- The last piece of a robot arm: tools bolt to its front, and the wrist's output flange holds it from behind.
- Tool face at z = 0; the wrist lies at negative z.
- Tools bring a 31.5 mm boss up to 3 mm high, six M4 screws on a 49 mm circle, and on that circle a through hole, 4 mm long, for a 4 mm pin, midway between two screws.
- Wrist flange: 70 mm outside, mouth at z = -4.5, bore 62 mm and 8.5 deep. Six radial M3 screws at z = -8.8 stand at 30, 90, 150 degrees and so on; a notch for a 3 mm pin is at 0 degrees.
- Six screw heads on a 42 mm circle, 5.5 mm across, reach up to z = -12.
- Two supply wires and a bus pair pass through the middle.
- Bending 6 N m, twist up to 25 N m.
- Yearly need: 40.

Two screw patterns have to share a piece 12.5 mm thick. The tool's M4 threads go in from the front, the wrist's M3 threads from the side, and their drilled ends would meet if they stood at the same angle. I turn the tool's pattern to 15 degrees, so each M4 axis passes 6.3 mm beside the nearest radial screw. The tool pin goes to 45 degrees.

The piece is turned from 6061-T6. The spigot is 61.94 mm across and 8 long, and a recess 49 mm wide and 1.2 deep in its end clears the wrist's screw heads by 0.7 mm. The front register is 4 mm deep, so a 3 mm boss never bottoms. A 20 mm bore passes the wires, and the back is hollowed to 39 mm to save weight at the arm's end.

At 25 N m each M4 screw takes 25 / (6 x 0.0245) = 170 N.

CAD program (CadQuery, mm):

```python
"""Tool flange."""

import cadquery as cq

WRIST_TO_FLANGE = 79.5
EDGE = 0.4  # lead-in on spigots, seats and shaft ends
SPIGOT_PLAY = 0.06  # between two links: the radial screws close it with a quarter of their preload, and the rest grips with twice the rated torque
DOWEL = 3
DOWEL_PRESS = 0.02
FACE_DOWEL = 4
RING = 9  # bright ring between two barrels
RING_WALL = 4
RING_SCREW = 4.3  # radial screws, from the shoulder
SPIGOT = 8


class Size:
    """One size of joint. Its origin is where barrel and branch cross; +z is the output, +x the branch."""

    def __init__(self, r, front, screws, output_pcd):
        self.r = r  # barrel
        self.front = front  # the barrel's mouth
        self.screws = screws  # round each spigot
        self.output_pcd = output_pcd

    spigot_r = property(lambda s: s.r - RING_WALL - SPIGOT_PLAY / 2)
    plug_z = property(lambda s: s.front + RING)  # the next link's shoulder


SMALL = Size(r=35, front=66, screws=6, output_pcd=42)
TOOL_PCD, TOOL_REGISTER, TOOL_BORE, TOOL_HOLLOW = 49, 31.5, 20, 39  # six M4 on a 49 circle with a 31.5 register
TOOL_SCREW_ANGLE, TOOL_DOWEL_ANGLE = 15, 45
TOOL_FACE = WRIST_TO_FLANGE - SMALL.plug_z
PITCHES = {3: 0.5, 4: 0.7}


def drill(d, depth, core, drilled):
    """The cutter for a blind hole down from z = 0, with its narrower core hole."""
    return (
        cq.Workplane("XY", origin=(0, 0, 0.3)).circle(d / 2).extrude(-depth - 0.3)
        .union(cq.Workplane("XY").circle(core / 2).extrude(-drilled))
    )


def tapped_hole(d, depth):
    return drill(d, depth, d - PITCHES[d], depth + 2 * PITCHES[d])


def dowel_hole(d, depth):
    """Reamed, so that the pin is pressed in."""
    d -= DOWEL_PRESS
    return drill(d, depth, round(d - 0.2, 1), depth + 0.6)


def on_face(cutter, angle):
    """Places a cutter on the tool face."""
    return cutter.translate((TOOL_PCD / 2, 0, 0)).rotate((0, 0, 0), (0, 0, 1), angle)


def on_spigot(cutter, angle):
    """Places a cutter on the spigot, looking outward."""
    return (
        cutter.rotate((0, 0, 0), (0, 1, 0), 90)
        .translate((SMALL.spigot_r, 0, -TOOL_FACE - RING_SCREW))
        .rotate((0, 0, 0), (0, 0, 1), angle)
    )


def tool_flange_body():
    """z = 0 is the tool face."""
    s, shoulder = SMALL, -TOOL_FACE
    back, heads = shoulder - SPIGOT, s.output_pcd / 2 + 3.5  # a recess clears the output screws
    smallest, largest = cq.selectors.RadiusNthSelector(0), cq.selectors.RadiusNthSelector(-1)
    return (
        cq.Workplane("XZ")
        .polyline([
            (TOOL_BORE / 2, -6), (TOOL_HOLLOW / 2, -6), (TOOL_HOLLOW / 2, back + 1.2), (heads, back + 1.2),
            (heads, back), (s.spigot_r, back), (s.spigot_r, shoulder), (s.r, shoulder), (s.r, 0),
            (TOOL_REGISTER / 2, 0), (TOOL_REGISTER / 2, -4), (TOOL_BORE / 2, -4),
        ])
        .close()
        .revolve(360, (0, 0), (0, 1))
        .edges(largest).chamfer(EDGE)  # rim
        .edges(smallest).chamfer(EDGE)  # bore
        .faces(">Z").edges(smallest).chamfer(EDGE)  # register
        .faces("<Z").edges(largest).chamfer(EDGE)  # spigot
    )


result = tool_flange_body()

for k in range(6):
    result = result.cut(on_face(tapped_hole(4, 8), TOOL_SCREW_ANGLE + k * 60))
for k in range(SMALL.screws):
    result = result.cut(on_spigot(tapped_hole(3, 7), (k + 0.5) * 360 / SMALL.screws))

result = result.cut(on_face(dowel_hole(FACE_DOWEL, 6.5), TOOL_DOWEL_ANGLE))
result = result.cut(on_spigot(dowel_hole(DOWEL, 5), 0))  # for the pin that clocks a spigot; it points along +x
```
